An upright aluminium bar, 16 mm wide and 30 mm deep, carries the right side of a robot's column and reaches 71 mm below a 6 mm deck plate. Design the piece that ties its foot to the plate. From the plate's underside and the bar's centre line: the bar has M8 threads 23 and 51 mm down and holes for 5 mm spring pins 11 and 63 mm down, all through its outer side face. The plate has three countersunk M6 holes, 19 mm outboard of that face and 21, 141 and 246 mm behind the centre line; their screws come from above and need threads. A push at the robot's head puts 73 N m on the foot, fore and aft. A scanner sweeps below, so nothing may hang lower than 74 mm. Yearly need: 300.

The 73 N m has to spread into a thin plate, so the piece is a long rib: 3 mm steel, laser-cut, bent once to an angle and zinc plated. It runs 272 mm along the plate. The outer M6 screws stand 225 mm apart and see about 320 N from the moment.

The web is 71 mm deep beside the bar, as far down as the bar itself, and tapers to 24 mm at the rear end, where little moment is left. Two 9 mm holes take the M8 screws. The 5 mm pin holes, drilled in a jig, set the bar upright; 52 mm apart, they could carry the whole moment at 1,400 N each, or 93 MPa on the hole's edge. The flange turns outboard, 30 mm wide, with three 8.7 mm holes for M6 clinch nuts.

CAD program (build123d, mm):

```python
"""Right gusset."""

from build123d import *

BASE_R = 260
PLATE_T = 6
BOTTOM_Z = 42
POST_L = 144
FLOOR_Z = BOTTOM_Z + PLATE_T
MIDDLE_Z = FLOOR_Z + POST_L
SHELF_Z = MIDDLE_Z + PLATE_T
DECK_Z = SHELF_Z + POST_L
CLEAR = {3: 3.4, 4: 4.5, 5: 5.5, 6: 6.6, 8: 9}  # clearance holes
CLINCH_HOLE = 8.7
UPRIGHT_X = 54
UPRIGHT_W = 16
UPRIGHT_FRONT = 19
UPRIGHT_BACK = 49
UPRIGHT_Z = 271
UPRIGHT_Y = (UPRIGHT_FRONT + UPRIGHT_BACK) / 2 - BASE_R
GUSSET_X = UPRIGHT_X + UPRIGHT_W / 2
GUSSET_T, GUSSET_ZS, GUSSET_YS, GUSSET_SCREW_X = 3, (291, 319), (-205, -85, 20), 81
FOOT_PIN_ZS = (279, 331)
FOOT_PIN_D = 5
ON_END = (Align.CENTER, Align.CENTER, Align.MIN)
CUT = Mode.SUBTRACT
SIDES = (1, -1)  # the robot's left, then its right
AHEAD = (0, -1, 0)


def disc(d, z0, z1, places=((0, 0),), mode=Mode.ADD):
    with Locations(*[(x, y, z0) for x, y in places]):
        Cylinder(d / 2, z1 - z0, align=ON_END, mode=mode)


def bent(plane, path, t):
    """Section of sheet t thick that is bent at right angles along its middle line, with inside radius t."""
    points = [Vector(p) for p in path]
    ways = [(b - a).normalized() for a, b in zip(points, points[1:])]
    lefts = [Vector(-w.Y, w.X) for w in ways]
    shifts = [lefts[0], *(a + b for a, b in zip(lefts, lefts[1:])), lefts[-1]]
    flanks = {s: [p + n * (s * t / 2) for p, n in zip(points, shifts)] for s in SIDES}
    with BuildSketch(plane) as section:
        with BuildLine():
            Polyline(*flanks[-1], *reversed(flanks[1]), close=True)
        make_face()
        for s in SIDES:
            for corner, a, b in zip(flanks[s][1:], ways, ways[1:]):
                fillet(section.vertices().sort_by_distance(corner)[0], 1.5 * t - s * a.cross(b).Z * t / 2)
    return section.sketch


def make_left_gusset():
    """A rib under the deck plate that takes the column's foot. z = 0 is the plate's underside and x = 0 the bar's outer side face;
    the bar's centre line lies at y = -226, and the front is -y."""
    front, back, foot = UPRIGHT_Y - 12, GUSSET_YS[-1] + 14, UPRIGHT_Z - DECK_Z
    reach = GUSSET_SCREW_X - GUSSET_X + 11
    with BuildPart() as gusset:
        extrude(bent(Plane.XZ.offset(-back), [(GUSSET_T / 2, foot), (GUSSET_T / 2, -GUSSET_T / 2), (reach, -GUSSET_T / 2)], GUSSET_T), back - front, dir=AHEAD)
        with BuildSketch(Plane.YZ):
            Polygon((front + 50, foot), (back, foot), (back, -24), align=None)
            for d, levels in ((CLEAR[8], GUSSET_ZS), (FOOT_PIN_D, FOOT_PIN_ZS)):
                with Locations(*[(UPRIGHT_Y, z - DECK_Z) for z in levels]):
                    Circle(d / 2)
        extrude(amount=GUSSET_T, both=True, mode=CUT)
        disc(CLINCH_HOLE, -GUSSET_T, 0, [(GUSSET_SCREW_X - GUSSET_X, y) for y in GUSSET_YS], CUT)
    return gusset.part


with BuildPart() as gusset:
    add(make_left_gusset())
    mirror(about=Plane.YZ, mode=Mode.REPLACE)

result = gusset.part
```
